The operator's console of a benchtop robot is narrower than the base behind it. This piece fills the left corner, closes the console's end and holds it to the base. Datum: the console's left end (x, outward positive), the base's front face (y, forward negative), the underside (z).

- Base front: 128 high, its side at x 31, upper corner R20; M4 threads at x −7, z 13 and 116.
- Console end, hollow and open at the back from z 5 to 124: M3 threads at (y, z) −14.5, 111; −58.5, 31; −14.5, 4.5. In outline: underside forward to y −48.5, up to −66.5 at z 20.5, upright to z 35, then leaning back 28 degrees up to the top at z 128.
- The console goes on last and must come off alone.
- Load: half of a 200 N blow on the stop button.
- Visible; hands and sleeves touch it. 400 a year.

Three jobs meet here at right angles, so I mill one piece from solid 6061 and paint it. At 400 a year that needs no casting tool.

A plate 31 mm wide and 10.5 mm thick covers the corner of the base and repeats its R20. A cheek 9 mm thick stands forward from it and follows the console's outline, 3 mm lower at the top.

A lug 14 mm wide and 5 mm thick reaches inward behind the console, from z 6 to 122, inside the opening. Two M4 screws hold it to the base. They go in first and disappear once the console is on.

The console is then held by three M3 screws through the cheek, sunk 3.5 mm so that no head stands out. Taking out those three at each end frees it, while the caps stay in place.

The blow mostly pushes the console against the base, so the screws see little of it. Outer edges are broken for hands and sleeves. The plate has a chamfer of 2 mm up its side and over the top, and one of 0.5 mm underneath. The cheek has 1 mm all round: a chamfer that left out its top edge, 8 mm long, and its underside would leave sharp corners within reach, and 1.5 mm underneath would touch the lowest screw's counterbore. At 1 mm, 0.5 mm of flat is left between them. Where the cheek's outline bends, it is rounded by 2 mm.

The model, in build123d:

```python
"""Left corner cap. Drawn as the right one, with x outward as in the brief, then mirrored: in the finished solid outward is -x."""

import math
from functools import cache
from build123d import *

CLEARANCE = {3: 3.4, 4: 4.5, 5: 5.5, 6: 6.6}
COUNTERBORE = {3: 6, 4: 7.5, 5: 9.5}
CHEEK_SINK = 3.5
BASE_W = 470
BASE_H = 128
BASE_R = 20
PORT_X = 197
PORT_ZS = (13, 116)
CONSOLE_W, CONSOLE_NOSE, CONSOLE_CHIN, CONSOLE_LEAN = 408, -66.5, -48.5, 28
CONSOLE_BAND = (20.5, 35)
CONSOLE_PORTS = [(-14.5, 111), (-58.5, 31), (-14.5, 4.5)]
CHEEK_T, CHEEK_TOP, CHEEK_EDGE, CORNER_T, CORNER_EDGE = 9, 125, 1, 10.5, 2  # the lowest counterbore starts 1.5 above the underside
CHEEK_BEND, LOW_EDGE = 2, 0.5  # the bends' radius must exceed the cheek's chamfer
LUG_W, LUG_T, LUG_SPAN = 14, 5, (6, 122)
UP = (0, 0, 1)
REAR = (0, 1, 0)
LEFT = (-1, 0, 0)
RIGHT = (1, 0, 0)
HANGING = (Align.CENTER, Align.CENTER, Align.MAX)
ARC = "arc"


def facing(way, *points):
    """Places whose z looks out of the work, along way."""
    return [Location(Plane(point, x_dir=UP if way in (LEFT, RIGHT) else RIGHT, z_dir=way)) for point in points]


def profile(corners):
    """A face through corners (x, y) or (x, y, radius); (x, y, ARC) is the middle of an arc between its neighbours."""
    with BuildSketch() as face:
        with BuildLine():
            for a, b, c in zip(corners, corners[1:] + corners[:1], corners[2:] + corners[:2]):
                if ARC in b:
                    ThreePointArc(a[:2], b[:2], c[:2])
                elif ARC not in a:
                    Line(a[:2], b[:2])
        make_face()
        for x, y, radius in (c for c in corners if len(c) == 3 and ARC not in c):
            fillet(face.vertices().sort_by_distance((x, y, 0))[0], radius)
    return face.sketch


def bored(d, depth, lead_in=0):
    Cylinder(d / 2, depth, align=HANGING, mode=Mode.SUBTRACT)
    if lead_in:
        Cone(d / 2, d / 2 + lead_in, lead_in, align=HANGING, mode=Mode.SUBTRACT)


def sunk(d, sink, depth):
    """Clearance holes for cap screws, counterbored."""
    bored(CLEARANCE[d], depth)
    bored(COUNTERBORE[d], sink)


def block(xs, ys, zs, mode=Mode.ADD):
    with Locations((min(xs), min(ys), min(zs))):
        Box(*(abs(b - a) for a, b in (xs, ys, zs)), align=Align.MIN, mode=mode)


SLOPE = Pos(0, CONSOLE_NOSE, CONSOLE_BAND[1]) * Rot(90 - CONSOLE_LEAN, 0, 0)


def on_slope(s, out=0):
    at = (SLOPE * Pos(0, s, out)).position
    return at.Y, at.Z


def slope_at(z, out=0):
    lean = math.radians(CONSOLE_LEAN)
    return on_slope((z - CONSOLE_BAND[1] - out * math.sin(lean)) / math.cos(lean), out)


def cheek_outline():
    bends = [slope_at(CHEEK_TOP), on_slope(0), (CONSOLE_NOSE, CONSOLE_BAND[0]), (CONSOLE_CHIN, 0)]
    return [(0, CHEEK_TOP), *((y, z, CHEEK_BEND) for y, z in bends), (0, 0)]


@cache
def make_right_corner_cap():
    wide = (BASE_W - CONSOLE_W) / 2
    with BuildPart() as cheek:
        with BuildSketch(Plane.YZ):
            add(profile(cheek_outline()))
        extrude(amount=CHEEK_T)
        chamfer([e for e in cheek.faces().sort_by(Axis.X)[-1].edges() if e.center().Y < -1], CHEEK_EDGE)
    with BuildPart() as cap:
        with BuildSketch(Plane.XZ):
            add(profile([(0, 0), (wide, 0), (wide, BASE_H, BASE_R), (0, BASE_H)]))
        extrude(amount=CORNER_T)
        chamfer([e for e in cap.faces().sort_by(Axis.Y)[0].edges() if e.center().X > 1 and e.center().Z > 1], CORNER_EDGE)
        chamfer([e for e in cap.faces().sort_by(Axis.Z)[0].edges() if e.center().X > 1 and e.center().Y < -1], LOW_EDGE)
        add(cheek.part)
        block((-LUG_W, 0), (-LUG_T, 0), LUG_SPAN)
        with Locations(facing(REAR, *((PORT_X - CONSOLE_W / 2, 0, z) for z in PORT_ZS))):
            bored(CLEARANCE[4], LUG_T)
        with Locations(facing(RIGHT, *((CHEEK_T, y, z) for y, z in CONSOLE_PORTS))):
            sunk(3, CHEEK_SINK, CHEEK_T)
    return cap.part


@cache
def make_left_corner_cap():
    with BuildPart() as cap:
        mirror(make_right_corner_cap(), Plane.YZ)
    return cap.part


result = make_left_corner_cap()
```
